Each thumb stick of a toy's hand controller needs a piece that joins the bought lever to the knob and keeps fingers and crumbs out of the opening round it.

All sizes are from the stick's pivot, upward, mm. The lever is 4.0 across with flats 3.0 apart from 7 up to its tip at 13. It tilts 25° each way on two crossed axes. The case forms a hollow ball of radius 14.6 about the pivot, with a square opening, 20 wide, corners of radius 5, top edge at 12.8. The stick's mechanism lies within 12 of the pivot above its level, and its frame ends at 3.5; the circuit board is at −7. The knob has a 5.55 bore, seats at 22, and is clamped by a 1.7 x 6 screw through a 1.2 floor.

100,000 a year, for thumbs, indoors.

A shell that is part of a ball about the pivot keeps the same gap however the stick leans. Its outer radius is 14 mm, 0.6 mm inside the case, and its 1 mm wall clears the mechanism by 1 mm.

The shell reaches 78° from the stick's axis. With 25° of tilt on one axis it still covers the whole opening. With both axes at full tilt the far corner opens by about 3 mm. A shell deep enough to close that too would strike the board, so I accept it.

Inside, a hub grips the lever over 5.5 mm, with a socket 0.05 mm tight whose flats stop this piece from turning on the lever. Above, a 5.4 mm stem enters the knob. At full tilt on one axis it passes the opening's edge by about 1 mm; in the corners it all but touches. A pilot hole, 1.35 mm across, takes the knob's screw. The stem is round, so only that screw's clamp keeps the knob from turning on it.

All this is one ABS moulding, parted at the rim.

The model, in build123d:

```python
"""Stick dome. It closes the gate, and carries the knob. Its origin is the stick's pivot."""

import math
from build123d import *

DRAFT = 1.0
PILOT = 1.35
PRESS = 0.05
DOME_R = 14
DOME_WALL = 1
DOME_ANGLE = 78
STEM_D = 5.4
STEM_SEAT = 19.2
STEM_TOP = 22
LEVER_D, LEVER_FLATS, LEVER_TOP, LEVER_GRIP = 4, 3, 13, 5.5


def pin(d, start, end, draft=DRAFT, mode=Mode.ADD):
    """A pin or hole along z: d across at start, and narrower by its draft toward end."""
    small = d / 2 - abs(end - start) * math.tan(math.radians(draft))
    on_end = (Align.CENTER, Align.CENTER, Align.MIN)
    with Locations((0, 0, min(start, end))):
        if draft == 0:
            Cylinder(d / 2, abs(end - start), align=on_end, mode=mode)
        else:
            Cone(*((d / 2, small) if start < end else (small, d / 2)), abs(end - start), align=on_end, mode=mode)


def lead_in(d, mouth, way, size=0.3):
    """The chamfer at the mouth of a hole that runs up (way 1) or down (way -1)."""
    pin(d + 2 * size + 0.2, mouth - way * 0.1, mouth + way * (size + 0.1), 45, Mode.SUBTRACT)


def lever_end(less, start, end, mode=Mode.ADD):
    """The stick module's lever, round with two flats."""
    with BuildSketch(Plane.XY.offset(start), mode=Mode.PRIVATE) as section:
        Circle((LEVER_D - less) / 2)
        Rectangle(LEVER_D, LEVER_FLATS - less, mode=Mode.INTERSECT)
    extrude(section.sketch, end - start, mode=mode)


inner, hub, foot = DOME_R - DOME_WALL, LEVER_D / 2 + 1.1, LEVER_TOP - LEVER_GRIP
level = DOME_R * math.cos(math.radians(DOME_ANGLE))
on = lambda radius, r: (r, math.sqrt(radius**2 - r**2))
outer_rim, inner_rim = on(DOME_R, level)[::-1], on(inner, level)[::-1]
with BuildPart() as dome:
    with BuildSketch(Plane.XZ):
        with BuildLine():
            Polyline(on(inner, hub + 0.1), (hub, foot), (0, foot), (0, STEM_TOP), (STEM_D / 2 - 0.3, STEM_TOP), (STEM_D / 2, STEM_TOP - 0.3), (STEM_D / 2, STEM_SEAT), on(DOME_R, STEM_D / 2 + 0.1))
            ThreePointArc(on(DOME_R, STEM_D / 2 + 0.1), on(DOME_R, 9), outer_rim)
            Line(outer_rim, inner_rim)
            ThreePointArc(inner_rim, on(inner, 9), on(inner, hub + 0.1))
        make_face()
    revolve(axis=Axis.Z)
    lever_end(PRESS, foot, LEVER_TOP, Mode.SUBTRACT)
    lead_in(LEVER_FLATS, foot, 1, 0.6)
    pin(PILOT, STEM_TOP, LEVER_TOP + 1.2, 0, Mode.SUBTRACT)

result = dome.part
```
